In a ball-screw actuator, this piece joins the nut, the guide carriage and the push rod. Twelve are needed a year.

Datum: on the screw's axis at the nut flange's seat; x toward the motor, z up.
- Nut: body 24 mm, reaching 27 mm behind the flange; four M4 on a 32 mm circle. Screw: 12 mm. The nut must find its own centre at assembly.
- Carriage: 32 mm wide, 72 long, centred at x = −66.5, its top at z = −10. M3 threads at 40 × 25 mm, 4 mm deep.
- Guide rail: its top at z = −16, also under the nut.
- Rod: 48 mm wide, lying at z = 16, with a 24 mm slot that ends at x = −17 in corners of 6 mm radius. It must go on square and to a fixed place. Its eight holes for M4 screws lie at x = −10, −28, −56 and −74, y = ±18.
- The channel round nut, carriage and rail is 48 mm wide. Its walls end at z = 7, below the rod.
- Loads: 212 N of thrust, and 56 N m of tipping on the carriage.

Three interfaces must stay square to each other, so the saddle is one block milled from 6061-T6, 98 mm long and 46 wide, with 1 mm free on each side in the channel.

Shoulders 1.5 mm deep fit the carriage's sides. Four M3 screws, sunk 9.5 mm from above, hold it. At 40 mm spacing, 56 N m puts 56 / 0.04 / 2 = 700 N on each, which an M3 bears.

The nut's bore is 24.5 mm, so the nut can shift before its M4 screws are tightened. The lug round it reaches down to z = −15, 1 mm above the rail. Behind it a 14 mm bore clears the screw.

Two tongues, 1.5 mm high and 23.94 wide, lead the rod's slot, and the slot's end stops on the one nearer the nut. They stand clear of the carriage screws' heads. Eight M4 threads hold the rod.

The part in CadQuery (millimetres):

```python
"""Saddle. Its origin lies on the screw's axis, where the nut's flange seats."""

import math
import cadquery as cq

SIDES = (-1, 1)
PITCH = {3: 0.5, 4: 0.7, 5: 0.8, 6: 1, 8: 1.25}
TAP_DRILL = {3: 2.5, 4: 3.3, 5: 4.2, 6: 5, 8: 6.8}
CLEARANCE = {3: 3.4, 4: 4.5, 5: 5.5, 6: 6.6, 8: 9}
COUNTERBORE = {3: 6, 4: 7.5, 5: 9.5, 6: 11, 8: 14}
PLAY = 0.06  # of a part in its milled seat
LEAD_IN = 0.4
GUIDE = dict(top=16, carriage_w=32, carriage_l=72, holes=(40, 25))
NUT_D = 24
NUT_L = 35
FLANGE_T = 8
NUT_PCD = 32
FLOOR = 5
SHOULDER_H = 1.5
AXIS_H = 31
SADDLE_L, SADDLE_W, SADDLE_TOP, LUG_L, LUG_DROP, SADDLE_BORE = 98, 46, 16, 30, 15, 14
SADDLE_SEAT = FLOOR + GUIDE["top"] - AXIS_H
SADDLE_SINK, NUT_FLOAT = 9.5, 0.5
RUN_OUT = 12  # between a seat's shoulders and the face that ends it
CARRIAGE_X = -LUG_L - 0.5 - GUIDE["carriage_l"] / 2  # from the nut's flange
NUT_BOLT = NUT_PCD / 2 * math.sin(math.radians(45))
NUT_BOLTS = [(a * NUT_BOLT, b * NUT_BOLT) for a in SIDES for b in SIDES]
ROD_SLOT = 24
ROD_SLOT_R = 6
ROD_END = 17
ROD_BOLT_X, ROD_BOLT_Y = (-10, -28, -56, -74), 18
ROD_BOLTS = [(x, s * ROD_BOLT_Y) for s in SIDES for x in ROD_BOLT_X]
TONGUES = ((-SADDLE_L, -91), (-41, -ROD_END))  # from and to; they stand on the saddle in the rod's slot


def tapped(body, face, points, m, depth):
    """Blind tapped holes, drilled three pitches deeper."""
    return (
        body.copyWorkplane(face)
        .pushPoints(points)
        .hole(m, depth)
        .copyWorkplane(face)
        .pushPoints(points)
        .hole(TAP_DRILL[m], depth + math.ceil(3 * PITCH[m]))
    )


end_face = cq.Workplane("YZ")
top_face = cq.Workplane("XY", origin=(0, 0, SADDLE_TOP))

saddle = (
    cq.Workplane("XZ")
    .polyline([
        (-SADDLE_L, SADDLE_TOP),
        (0, SADDLE_TOP),
        (0, -LUG_DROP),
        (-LUG_L, -LUG_DROP),
        (-LUG_L, SADDLE_SEAT),
        (-SADDLE_L, SADDLE_SEAT),
    ])
    .close()
    .extrude(SADDLE_W / 2, both=True)
)

# these hold the saddle square on its carriage
shoulder_l = SADDLE_L - LUG_L - RUN_OUT
shoulder_in = (GUIDE["carriage_w"] + PLAY) / 2
shoulder_w = SADDLE_W / 2 - shoulder_in
shoulders = (
    cq.Workplane("XY", origin=(0, 0, SADDLE_SEAT))
    .pushPoints([(-SADDLE_L + shoulder_l / 2, s * (shoulder_in + shoulder_w / 2)) for s in SIDES])
    .rect(shoulder_l, shoulder_w)
    .extrude(-SHOULDER_H)
)
saddle = saddle.union(shoulders)

saddle = (
    saddle.copyWorkplane(end_face)
    .pushPoints([(0, 0)])
    .hole(SADDLE_BORE)
    .copyWorkplane(end_face)
    .pushPoints([(0, 0)])
    .hole(NUT_D + NUT_FLOAT, NUT_L - FLANGE_T + 1)  # the nut floats here until its screws are tightened
    .faces(">X")
    .edges("%CIRCLE")
    .chamfer(LEAD_IN)
)
saddle = tapped(saddle, end_face, NUT_BOLTS, 4, 10)

saddle = (
    saddle.copyWorkplane(top_face)
    .center(CARRIAGE_X, 0)
    .rarray(*GUIDE["holes"], 2, 2)
    .cboreHole(CLEARANCE[3], COUNTERBORE[3], SADDLE_SINK)
)
saddle = tapped(saddle, top_face, ROD_BOLTS, 4, 10)

# the tongues lead the rod, and the end of its slot stops on the second
tongues = cq.Workplane("XY", origin=(0, 0, SADDLE_TOP))
for start, end in TONGUES:
    tongues = tongues.moveTo((start + end) / 2, 0).rect(end - start, ROD_SLOT - PLAY)
tongues = tongues.extrude(SHOULDER_H).edges("|Z").edges(">X").fillet(ROD_SLOT_R + 1)

result = saddle.union(tongues)
```
